- This part joins the two dry tubes of an underwater arm and holds the bearings of its lead screw between them.
- Both tubes: 33.5 mm outside; bore 31.8 mm to 7.6 mm from the end, then a 31.2 H8 sealing land from 8.5 to 15 mm. Four M2 x 4 radial screws sit 6 mm from each end, in sea water. Two O-rings, 28.5 x 1.5 mm, seal each joint.
- Bearings: two angular contact, 6 x 15 x 5 mm, side by side. Their rear face lies 8 mm inside the rear tube's end.
- Thrust: 460 N forward in use, 2 kN forward at worst, less to the rear.
- Behind: a motor mount, 26.85 mm outside, with two M2.5 tapped posts on a 22 mm circle; a bearing retainer with two M2.5 screws on the same circle.
- In front: a nut guide with a 15.95 mm pilot, 4 mm long, and two M2.5 screws on that circle, seated 8 mm inside the front tube.
- 1.5 MPa outside at proof. 1,500 a year.

One piece holds both tubes, motor, bearings and nut guide on a single axis, so it is turned from 6061-T6, then drilled and anodised.

- **Outside:** a 3 mm flange between two like spigots, each with a 31.75 mm register and two O-ring grooves inboard of the wet screws.
- **Bearing seat:** 15 mm bore, 10 mm long, open to the rear. The heavy forward thrust lands on a solid 1.5 mm shoulder: 2,000 N / (π x 15 x 1.5 mm²) = 28 MPa in shear. The screwed retainer takes only the lighter rearward thrust.
- **Front:** a 16 mm seat centres the nut guide.
- **Rear:** a 26.9 mm skirt centres the motor mount.
- **Screws:** two clearance holes let the mount's screws through from the front. At 90 degrees to them, blind M2.5 holes in both faces take guide and retainer.
- **Vents:** eight 4 mm holes save weight and join the air of both tubes. They miss the wet screw holes by 1.5 mm.

CAD program (build123d, mm):

```python
"""Middle ring."""

from math import cos, dist, radians, sin
from build123d import *

TUBE_D = 33.5
ENTRY_L = 7.6
SEAM = 0.2  # edge break at each joint of the tube
RING_FLANGE = 3
LEAD_IN = 0.3
REGISTER_D = 31.75  # carries the tube under its screws
SPIGOT_D, SPIGOT_L, SPIGOT_LEAD = 31.15, 15, 0.4
GROOVE_D, GROOVE_W, GROOVES = 28.7, 2, (9.8, 12.8)  # 17% squeeze
SKIRT_BORE, SKIRT_FLOOR = 26.9, 8
ROW, ROW_SCREWS = 6, 4
TUBE_SCREW_D = 2
TUBE_SCREW_TAP = 3.9
PITCH = {2: 0.4, 2.5: 0.45, 3: 0.5, 5: 0.8, 10: 0.75, 11: 0.75}
TAP_DRILL = {2: 1.6, 2.5: 2.05, 11: 10.2}
CLEARANCE = {2: 2.2, 2.5: 2.7, 3: 3.4}
POINT = 0.3  # height of a 118 degree drill point, in diameters
CHIP_ROOM = 2  # pitches drilled past a blind thread
MOUTH = 0.2  # chamfer at a tapped hole
GUIDE_SEAT_D = 16
BEARING_D = 15
BEARING_W = 5
SHOULDER_D, SHOULDER_T = 12.5, 1.5
BOLT_R, BOLT_D, BOLT_TAP = 11, 2.5, 5
MOUNT_ANGLE, GUIDE_ANGLE = 45, 135
VENT_D, VENTS = 4, 8
ROW_ANGLES = [k * 360 / ROW_SCREWS for k in range(ROW_SCREWS)]


def chamfered(*corners):
    """A turned outline of (radius, z); a third number chamfers that corner."""
    points = []
    for k, corner in enumerate(corners):
        if len(corner) == 2:
            points.append(corner)
            continue
        r, z, size = corner
        for other in (corners[k - 1], corners[(k + 1) % len(corners)]):
            part = size / dist((r, z), other[:2])
            points.append((r + (other[0] - r) * part, z + (other[1] - z) * part))
    return points


def half_section(*corners):
    with BuildSketch(Plane.XZ) as section:
        with BuildLine():
            Polyline(*chamfered(*corners), close=True)
        make_face()
    return section.sketch


def spigot(shoulder, way):
    """From the shoulder over the register and the two O-ring grooves to the tip, and back along the skirt to its floor."""
    r, root = SPIGOT_D / 2, GROOVE_D / 2
    corners = [(REGISTER_D / 2, 0), (REGISTER_D / 2, ENTRY_L - LEAD_IN), (r, ENTRY_L)]
    for middle in GROOVES:
        corners += [(r, middle - GROOVE_W / 2), (root, middle - GROOVE_W / 2), (root, middle + GROOVE_W / 2), (r, middle + GROOVE_W / 2)]
    corners += [(r, SPIGOT_L, SPIGOT_LEAD), (SKIRT_BORE / 2, SPIGOT_L, LEAD_IN), (SKIRT_BORE / 2, SKIRT_FLOOR)]
    return [(radius, shoulder + way * s, *rest) for radius, s, *rest in corners]


def drill_depth(d, thread):
    return thread + CHIP_ROOM * PITCH[d]


def tapped_hole(d, thread):
    """A blind tapped hole that runs toward -z."""
    core, depth = TAP_DRILL[d] / 2, drill_depth(d, thread)
    with BuildPart() as hole:
        revolve(half_section((0, 0), (d / 2 + MOUTH, 0), (d / 2, -MOUTH), (d / 2, -thread), (core, -thread), (core, -depth), (0, -depth - 2 * core * POINT)), Axis.Z)
    return hole.part


def screw_row(z, radius):
    """Four places round the tube, each with its z pointing outward."""
    return [Rot(0, 0, angle) * Pos(radius, 0, z) * Rot(0, 90, 0) for angle in ROW_ANGLES]


def pair(radius, angle=0):
    x, y = radius * cos(radians(angle)), radius * sin(radians(angle))
    return [(x, y), (-x, -y)]


FLIP = Rot(180, 0, 0)

rear, front = -SKIRT_FLOOR, RING_FLANGE + SKIRT_FLOOR
shoulder = rear + 2 * BEARING_W
with BuildPart() as ring:
    revolve(half_section(
        *spigot(0, -1)[::-1], (TUBE_D / 2, 0, SEAM), (TUBE_D / 2, RING_FLANGE, SEAM), *spigot(RING_FLANGE, 1),
        (GUIDE_SEAT_D / 2, front, LEAD_IN), (GUIDE_SEAT_D / 2, shoulder + SHOULDER_T), (SHOULDER_D / 2, shoulder + SHOULDER_T),
        (SHOULDER_D / 2, shoulder), (BEARING_D / 2, shoulder), (BEARING_D / 2, rear, LEAD_IN)), Axis.Z)
    with Locations(*screw_row(-ROW, REGISTER_D / 2), *screw_row(RING_FLANGE + ROW, REGISTER_D / 2)):
        add(tapped_hole(TUBE_SCREW_D, TUBE_SCREW_TAP), mode=Mode.SUBTRACT)
    with PolarLocations(BOLT_R, VENTS, 180 / VENTS):  # lighten the ring and join the air of both tubes
        Hole(VENT_D / 2)
    with PolarLocations(BOLT_R, 2, MOUNT_ANGLE):  # for the motor mount
        Hole(CLEARANCE[BOLT_D] / 2)
    for x, y in pair(BOLT_R, GUIDE_ANGLE):  # for the nut guide and the bearing retainer
        with Locations(Pos(x, y, front), Pos(x, y, rear) * FLIP):
            add(tapped_hole(BOLT_D, BOLT_TAP), mode=Mode.SUBTRACT)

result = ring.part
```
